The cap closes the front of a weatherproof radiometer tube, holds its window and clamps the stack of light stops inside. Depths are from the tube's front end.

- Tube: 40 mm outside; mouth 34.9 mm wide for 3 mm; then thread M34 × 1 to 8.5 mm; then a relief 34.4 mm wide to 10.5 mm.
- The stack of stops, 31.9 mm in diameter, has its front face 9 mm deep. Five stacked pieces make up its length, so that depth varies a little.
- Window: silica, 22 × 2 mm, bonded in. No water may stand on it.
- Light reaches the 8 mm front stop at up to 4° from the axis.
- O-ring: 32 × 1.5 mm.
- The finished tube slides front first through rings bored 40.1 mm.
- It must be possible to tighten the cap with a spanner.
- IP65; 200 a year.

The cap must be sure to press on the stops, whatever their lengths add up to. So its threaded plug is 9.3 mm long, and the flange stands 0.3 mm off the tube. It can't seal on that face. The O-ring sits round the plug instead, in a groove 2 mm wide that also serves as the thread's relief, and seals in the tube's mouth. About 5.5 mm of thread engages.

The flange is 40 mm across, the most that passes the rings, so a hexagon is out. Two flats, 38 mm apart, take the spanner.

The window lies in a seat 22.1 mm wide and 2 mm deep, flush with the front, and holds no puddle. Behind it the opening is 18 mm. The light needs only 8 + 2 × 13.3 × tan 4° = 9.9 mm even at the cap's outer face, so the cap never trims the view.

It is turned from 6061 bar, milled on the flats and anodised.

CAD program (CadQuery, mm):

```python
"""Front cap. z = 0 is the flange's inner face, 0.3 mm in front of the tube's end; z points out of the tube."""

from math import hypot
import cadquery as cq

LOOSE = 0.1
RELIEF_W = 2
OPTIC_D = 40
OPTIC_CAP_T = 4
WINDOW_D = 22
APERTURE_D, WINDOW_T, CAP_FLATS = 18, 2, 38
OPTIC_THREAD = 34
OPTIC_MOUTH_L = 3


def chamfered(outline):
    """The corners of a turned outline (diameter, z, chamfer), with the chamfers cut."""
    corners = []
    for k, (d, z, *size) in enumerate(outline):
        if not size:
            corners.append((d, z))
            continue
        for d2, z2, *_ in (outline[k - 1], outline[(k + 1) % len(outline)]):
            share = size[0] / hypot((d2 - d) / 2, z2 - z)
            corners.append((d + (d2 - d) * share, z + (z2 - z) * share))
    return corners


def turned(outline):
    points = [(d / 2, z) for d, z in chamfered(outline)]
    return cq.Workplane("XZ").polyline(points).close().revolve(360, (0, 0, 0), (0, 1, 0))


def band(d1, d2, z1, z2):
    return turned([(d1, z2), (d2, z2), (d2, z1), (d1, z1)])


CAP_PLUG_L, CAP_GAP = 9, 0.3  # the front cap seats on the baffles, not on the tube
CAP_RELIEF = (OPTIC_THREAD - 1.5, -OPTIC_MOUTH_L, RELIEF_W - OPTIC_MOUTH_L)  # it is the O-ring's groove too
WINDOW_SEAT = OPTIC_CAP_T - WINDOW_T  # the window lies flush, and holds no rain
FRONT_CAP = [(WINDOW_D + LOOSE, OPTIC_CAP_T, 0.3), (OPTIC_D, OPTIC_CAP_T, 1), (OPTIC_D, 0, 0.3), (OPTIC_THREAD, 0), (OPTIC_THREAD, -CAP_PLUG_L - CAP_GAP, 0.7),
             (APERTURE_D, -CAP_PLUG_L - CAP_GAP, 0.3), (APERTURE_D, WINDOW_SEAT), (WINDOW_D + LOOSE, WINDOW_SEAT)]

result = (
    turned(FRONT_CAP)
    .cut(band(CAP_RELIEF[0], OPTIC_THREAD, *CAP_RELIEF[1:]))
    .intersect(cq.Workplane("XY").box(OPTIC_D, CAP_FLATS, OPTIC_D))
)
```
